We need a carrier that hangs a battery pack under a field robot, between two axles. The pack is 138 x 26 x 46 mm and 0.4 kg, and lies crosswise. It gets 5 mm foam pads below and at both ends, and a hook-and-loop strap 16 mm wide and 1 mm thick goes round its middle. Foam on the chassis walls in front of and behind the pack ends at y −10 and 20, 2 mm short of it.

Datum: middle of the plane formed by the undersides of two chassis feet; x across, y lengthwise, z up. The feet start 20 mm from the middle in y, reach out to x ±68 at most and have M3 nuts at x ±40, y ±25, screwed from below. The pack's middle is at y +5.

At full suspension travel the tyres come in to x ±85. The ground is 48 mm down and 40 must stay free. Knocks reach 3.3 g, so the pack pushes with 13 N. Water and soil get in from everywhere. The carrier comes off only to renew a pack. Two a year.

A tray with two walls is enough, because foam and strap hold the pack the other way. I cut it from 2 mm 5052 and bend it twice. At 13 N strength is no issue; the sheet is there against stones.

The inside width is 148 mm, the pack plus its two end pads, so the pack can't slide crosswise. Outside it measures 152 mm, which leaves 9 mm to the tyres at full travel. The walls rise 47 mm, close to the pack's top at 51. The floor is 62 mm long and so reaches 6 mm past the screw centres.

Two slots of 17 x 3 mm lie along the pack's long sides, at y −8.5 and 18.5, and the strap runs under the floor between them. The 4 mm holes on a 10 mm pitch include the four for the screws and let water out. The screw heads end 3.7 mm below the feet, so 44 mm of ground clearance remain.

The part in FreeCAD (millimetres):

```python
"""Battery bay. Origin: the middle of the floor's upper face."""

import FreeCAD as App
import Part
from FreeCAD import Vector

SHEET, BEND_R = 2, 2
GRID = 10
FRAME_HOLE = 4
FRAME_Z = 48
BAY_W = 152
BAY_L = 62
BAY_Z = 95
BAY_R = 6
FLOOR_Z = FRAME_Z
PACK, PACK_Y, STRAP_W, STRAP_T = (138, 26, 46), 5, 16, 1  # a 3S 5 Ah pack's size and its place in y; the strap's width and thickness
BOTH = (-1, 1)


def grid(columns, rows, y=0):
    return [((i - (columns - 1) / 2) * GRID, y + (j - (rows - 1) / 2) * GRID) for j in range(rows) for i in range(columns)]


def block(width, length, bottom, top, radius):
    """A box, centred in x and y, whose lower edges along y are rounded."""
    box = Part.makeBox(width, length, top - bottom, Vector(-width / 2, -length / 2, bottom))
    edges = [e for e in box.Edges if e.BoundBox.YLength > length / 2 and e.CenterOfMass.z < bottom + 0.01]
    return box.makeFillet(radius, edges)


def slot(length, width, y):
    """A slot along x through the floor."""
    a, r, z = (length - width) / 2, width / 2, -SHEET
    p1, p2, p3, p4 = Vector(-a, y - r, z), Vector(a, y - r, z), Vector(a, y + r, z), Vector(-a, y + r, z)
    wire = Part.Wire([
        Part.LineSegment(p1, p2).toShape(),
        Part.Arc(p2, Vector(a + r, y, z), p3).toShape(),
        Part.LineSegment(p3, p4).toShape(),
        Part.Arc(p4, Vector(-a - r, y, z), p1).toShape(),
    ])
    return Part.Face(wire).extrude(Vector(0, 0, SHEET))


STRAP_SLOTS, STRAP_SLOT = [PACK_Y + s * (PACK[1] + STRAP_T) / 2 for s in BOTH], (STRAP_W + 1, 3)
BAY_FLOOR_HOLES = [p for p in grid(13, 6) if abs(p[0]) > GRID or all(abs(p[1] - y) > 6 for y in STRAP_SLOTS)]
BAY_WALL_HOLES = grid(5, 3, BAY_Z - FLOOR_Z - 2 * GRID)

high = BAY_Z - FLOOR_Z
bay = block(BAY_W, BAY_L, -SHEET, high, BEND_R + SHEET)
bay = bay.cut(block(BAY_W - 2 * SHEET, BAY_L + 2, 0, high + 1, BEND_R))
corners = [e for e in bay.Edges if e.CenterOfMass.z > high - 0.01 and e.BoundBox.XLength > SHEET / 2]
bay = bay.makeFillet(BAY_R, corners)

cuts = [Part.makeCylinder(FRAME_HOLE / 2, SHEET, Vector(x, y, -SHEET)) for x, y in BAY_FLOOR_HOLES]
cuts += [slot(*STRAP_SLOT, y) for y in STRAP_SLOTS]  # for the strap
cuts += [Part.makeCylinder(FRAME_HOLE / 2, BAY_W, Vector(-BAY_W / 2, y, z), Vector(1, 0, 0)) for y, z in BAY_WALL_HOLES]
bay = bay.cut(cuts)

result = bay
Part.show(result)
```
